At each lower corner of a 315 kg machine (loaded), one part must join a levelling foot and a braked castor to the frame. Positions count from the machine's middle in plan: the foot's M12 stem stands at (845, 530) mm and the castor's M12 stem, 15 mm long, at (605, 545), with its wheel trailing by 22 mm. Above lies a 1.2 mm floor sheet, and over it the frame's 40 mm slotted rails, centred on y = 580 and x = 880, which take M6 hammer nuts. On an uneven floor two diagonal corners may carry everything, 1,550 N each. The frame ends at (900, 600), and 160 are needed a year, for left and right corners alike.

Both stems stand inside the rails, so the part works in bending. The castor is the worse case: its stem is 15 mm from the rail's inner face, and the wheel can trail 22 mm further. That gives 1,550 × 37 = 57,000 N mm. On a 60 mm wide strip of 9.53 mm plate the stress is 57,000/(60 × 9.53²/6) = 63 MPa, well within S235.

The thickness also gives each M12 thread more than five turns, so no nuts are welded on.

The plate is 330 × 107 mm, laser-cut, tapped and zinc plated. Three 6.6 mm holes lie under the rails' slots, two on the long rail and one on the side rail, so it is held in both directions. All holes go right through and none is countersunk, so the plate turned over fits the opposite hand.

The model, in FreeCAD:

```python
"""Foot plate."""

import FreeCAD as App
import Part
from FreeCAD import Vector

THICK_PLATE = 9.53
LENGTH = 1800
DEPTH = 1200
PROFILE = 40
RAIL_X, RAIL_Y = (LENGTH - PROFILE) / 2, (DEPTH - PROFILE) / 2
FLOOR_INSET = 10
FOOT_X, FOOT_Y, CASTOR_X, CASTOR_Y = 845, 530, 605, 545
CLEARANCE = {3: 3.4, 4: 4.5, 5: 5.5, 6: 6.6, 8: 9, 12: 13.5}

FOOT_PLATE_OUTLINE = (CASTOR_X - 45, LENGTH / 2 - FLOOR_INSET, FOOT_Y - 45, DEPTH / 2 - 8, 6)
FOOT_PLATE_SCREWS = (CLEARANCE[6], [(CASTOR_X + 50, RAIL_Y, 0), (FOOT_X - 35, RAIL_Y, 0), (RAIL_X, FOOT_Y - 30, 0)])
FOOT_PLATE_HOLES = [FOOT_PLATE_SCREWS, (12, [(FOOT_X, FOOT_Y, 0), (CASTOR_X, CASTOR_Y, 0)])]


def flat(outline, thickness, holes):
    """A piece cut from sheet or plate, which lies on z = 0."""
    u0, u1, v0, v1, radius = outline
    sheet = Part.makeBox(u1 - u0, v1 - v0, thickness, Vector(u0, v0, 0))
    corners = [e for e in sheet.Edges if e.BoundBox.ZLength > thickness / 2]
    sheet = sheet.makeFillet(radius, corners)
    drills = [Part.makeCylinder(d / 2, thickness, Vector(*p)) for d, points in holes for p in points]
    return sheet.cut(drills)


def make_foot_plate():
    return flat(FOOT_PLATE_OUTLINE, THICK_PLATE, FOOT_PLATE_HOLES)


result = make_foot_plate()
Part.show(result)
```
